This is the floor of a small quadcopter, lying on its four arms and carrying everything above. From the frame's centre (x across, y to the tail, mm), M2 arm screws come up at (±10, ±10) and must find their threads here; each arm brings 3 N of thrust from a motor at (±46.4, ±34.7). M2 spacers stand at (±9.1, -42.4), (±9.1, -21.7) and (±8.1, 41.2), screwed from below. Two upright camera plates, 1.5 mm thick, stand at x ±7.85, each with a 4.5 mm long tab centred on y -34.6. Control boards use M2 holes on a 20 mm square or on squares of 25.5 to 26.5 mm. Keep 2 mm outside the 63.5 mm propeller circles. Chafed wires must not short through the part, and small electronics are tied down at the tail. We need 500 a year.

The plate must insulate, stay light and hold many accurate holes, so it is drilled and routed from 1.5 mm phenolic laminate. That thickness takes the 1.45 mm shank of an M2 press nut. Four 3.7 mm holes on the 20 mm square hold these nuts, which serve both the arm screws and the small board.

The larger boards sit turned 45°, because set straight their screws would run into the arm roots. Four slots, 2.2 mm wide, take screws from 18.0 to 18.7 mm from the centre. Two of them lie in ears that widen the plate to 43.8 mm.

At the nose the edge stays at x 11.8 mm, which leaves the blades 2.8 mm. The tab slots are 1.6 mm wide, 0.1 mm more than the camera plates. Windows lighten the floor, and those at the tail take cable ties.

CAD program (CadQuery, mm):

```python
"""Main plate."""

import math
import cadquery as cq

MAIN_T = 1.5
CAMERA_T = 1.5
SCREW_HOLE = 2.2
NUT_HOLE = 3.7
NUT_LEAD_IN = 0.15
STACK = 20.0  # the press nuts stand on the 20 x 20 mm M2 pattern of flight controllers
TURNED_STACKS = (25.5, 26.5)  # four slots take the M2 all-in-one boards of these squares, turned 45 degrees
TURNED_SLOT_FROM, TURNED_SLOT_TO = (side / math.sqrt(2) for side in TURNED_STACKS)
FRONT_POST_X, NOSE_POST_Y, BAY_POST_Y = 9.1, -42.4, -21.7
TAIL_POST_X, TAIL_POST_Y = 8.1, 41.2
TAIL_POSTS = [(side * TAIL_POST_X, TAIL_POST_Y) for side in (1, -1)]
POSTS = [(side * FRONT_POST_X, y) for y in (NOSE_POST_Y, BAY_POST_Y) for side in (1, -1)] + TAIL_POSTS
EAR_X, EAR_W, WAIST_X = 21.9, 5.0, 14.8
NOSE_X, NOSE_Y, TAIL_X, TAIL_Y = 11.8, -45.5, 11.2, 43.8
MAIN_OUTLINE = [(0, -47.2, 35), (NOSE_X, NOSE_Y, 2.6), (NOSE_X, -19.7, 15), (17.2, -11.7, 3), (WAIST_X, -7, 5),
                (WAIST_X, -EAR_W / 2, 1.7), (EAR_X, -EAR_W / 2, 2.4), (EAR_X, EAR_W / 2, 2.4), (WAIST_X, EAR_W / 2, 1.7),
                (WAIST_X, 6.2, 5), (18.1, 11.3, 3.9), (TAIL_X, 20.2, 17), (TAIL_X, TAIL_Y, 1.7), (3.4, 44.6, 1.7), (0, 40.7, 2.1)]
MAIN_CENTRE_WINDOWS = [
    [(0, -44.9, 1.3), (4.1, -42, 1), (0, -31.3, 0.9)],  # camera floor
    [(0, -14.6, 2.1), (2.4, -16.3, 1.7), (2.4, -19.2, 0.9), (6.2, -19.2, 1), (6.2, -16.7, 3.4), (3.9, -12.5, 2.6)],  # ahead of the stack
    [(0, 8.2, 1.3), (5.4, 11.8, 1), (5.4, 15.8, 0.9)],  # behind the stack
    [(0, 26.2, 0.8), (5.7, 36.4, 0.9), (0, 39.7, 0.9)],  # tail
]
MAIN_SIDE_WINDOWS = [
    [(1.9, -24, 0.9), (1.9, -30, 0.9), (4.6, -34.7, 0.8), (4.6, -26.2, 0.9)],
    [(2.1, 19.9, 0.8), (7.5, 24, 1), (7.2, 31.1, 0.8), (2.1, 23.9, 1)],
]
CAMERA_W, CAMERA_PLAY = 14.0, 0.2  # a nano camera, whose side screws clamp its tilt
CAMERA_X, TAB_Y = (CAMERA_W + CAMERA_PLAY + CAMERA_T) / 2, -34.6
TAB_SLOT_L, TAB_SLOT_W = 5.5, CAMERA_T + 0.1


def mirrored(corners):
    """The corners on the other side of the y axis."""
    return [(-x, y, r) for x, y, r in reversed(corners)]


def whole(half):
    """All corners of an outline that is symmetric about the y axis."""
    return half + mirrored([corner for corner in half if corner[0]])


def rounded(corners):
    """The wire through a list of corners, each rounded to its radius."""
    points = [cq.Vector(x, y, 0) for x, y, _ in corners]
    face = cq.Face.makeFromWires(cq.Wire.makePolygon(points, close=True))
    for point, (_, _, radius) in zip(points, corners):
        vertex = min(face.Vertices(), key=lambda v: (v.Center() - point).Length)
        face = face.fillet2D(radius, [vertex])
    return face.outerWire()


def windows(centre, side):
    """Windows on the centre line, and pairs of windows beside it."""
    wires = [rounded(whole(half)) for half in centre]
    for corners in side:
        wires += [rounded(corners), rounded(mirrored(corners))]
    return wires


plate = cq.Workplane("XY").newObject([rounded(whole(MAIN_OUTLINE))]).toPending().extrude(MAIN_T)
plate = (
    plate.newObject(windows(MAIN_CENTRE_WINDOWS, MAIN_SIDE_WINDOWS))
    .toPending()
    .cutBlind(MAIN_T)
    .pushPoints([(CAMERA_X, TAB_Y), (-CAMERA_X, TAB_Y)])
    .slot2D(TAB_SLOT_L, TAB_SLOT_W, 90)
    .cutBlind(MAIN_T)
    .polarArray((TURNED_SLOT_FROM + TURNED_SLOT_TO) / 2, 0, 360, 4)
    .slot2D(TURNED_SLOT_TO - TURNED_SLOT_FROM + SCREW_HOLE, SCREW_HOLE)
    .cutBlind(MAIN_T)
)
plate = (
    plate.faces(">Z")
    .workplane(origin=(0, 0, 0))
    .pushPoints(POSTS)
    .hole(SCREW_HOLE)
    .rarray(STACK, STACK, 2, 2)
    .cskHole(NUT_HOLE, NUT_HOLE + 2 * NUT_LEAD_IN, 90)
)

result = plate
```
